The front door of a server cabinet is a glass pane held between two upright edge pieces. This one is on the hinge side; 3,000 a year.

Datum: the door's outer edge and front face.
- The pivot axis runs 9 mm from both. Pivot brackets are welded inside, top and bottom.
- The pane is 4 mm thick and 547 high. Its edge lies 74 mm in, and its front 9 mm back, on a 2 mm rubber strip that wants a flat land.
- Five M4 weld studs for the pane's clamp stand 60 mm in, 120 mm apart.
- The frame opening is 561 mm high. The post's face is 24.5 mm behind the door's front.

At least 320 mm of a 598 mm wide door must stay clear to look through. The gear's fans draw their air through the front, so this piece should let in what it can. The door weighs about 5 kg and hangs from this side. Indoors, in view.

Air, stiffness and a seat for the glass have to come from one strip. I fold it from 1.2 mm DC01 sheet, punched on the turret and powder coated, 553 mm long to clear the opening.

The outer corner has a 9 mm radius. That centres it on the pivot axis, so the corner turns in place and never swings into the frame. Behind it a 20 mm lip stiffens the edge and stops 4.5 mm short of the post.

The face is 84 mm wide. Its inner edge turns back in an open hem, 7 mm deep with a 12 mm lip. The hem gives the rubber strip its land at the right depth, and shows a round edge next to the glass.

Twenty-three slots, 41 x 7 mm at 45 degrees and 22.25 mm apart, let in 23 x 276 = 6,300 mm² of air. Slanting keeps them within 53.5 mm of the outer edge, clear of the studs, and leaves 8.7 mm of metal between neighbours, ample for a 5 kg door.

Twice that pitch would leave 24 mm between neighbours, too much metal for a piece that should let in what air it can: its twelve slots would give 12 x 276 = 3,300 mm², little more than half of what the face has room for.

The model, in CadQuery:

```python
"""Hinge stile, lying on its face: x runs up the door from mid-height, y in from the outer edge, z back from the front."""

import cadquery as cq

DOOR_T = 1.2
DOOR_H = 553
DOOR_D = 20
DOOR_R = 9
STILE_W, STILE_D = 84, 7
STILE_LIP, HEM_R = 12, 3.45  # the open hem that bears the glass
SLOT, SLOT_Y, SLOT_PITCH, SLOT_COUNT, SLOT_SLANT = (41, 7), 38, 22.25, 23, 45
SLOTS = [(i - (SLOT_COUNT - 1) / 2) * SLOT_PITCH for i in range(SLOT_COUNT)]

door_ri = DOOR_R - DOOR_T  # inside radii of the folds
hem_ri = HEM_R - DOOR_T

stile = (
    cq.Workplane("YZ")
    # outside of the sheet
    .moveTo(0, DOOR_D)
    .lineTo(0, DOOR_R)
    .tangentArcPoint((DOOR_R, -DOOR_R))
    .lineTo(STILE_W - HEM_R, 0)
    .tangentArcPoint((HEM_R, HEM_R))
    .lineTo(STILE_W, STILE_D - HEM_R)
    .tangentArcPoint((-HEM_R, HEM_R))
    .lineTo(STILE_W - STILE_LIP, STILE_D)
    # and back along the inside
    .lineTo(STILE_W - STILE_LIP, STILE_D - DOOR_T)
    .lineTo(STILE_W - HEM_R, STILE_D - DOOR_T)
    .tangentArcPoint((hem_ri, -hem_ri))
    .lineTo(STILE_W - DOOR_T, HEM_R)
    .tangentArcPoint((-hem_ri, -hem_ri))
    .lineTo(DOOR_R, DOOR_T)
    .tangentArcPoint((-door_ri, door_ri))
    .lineTo(DOOR_T, DOOR_D)
    .close()
    .extrude(DOOR_H / 2, both=True)
)

slots = (
    cq.Workplane("XY")
    .pushPoints([(x, SLOT_Y) for x in SLOTS])
    .slot2D(*SLOT, SLOT_SLANT)
    .extrude(DOOR_T)
)

result = stile.cut(slots)
```
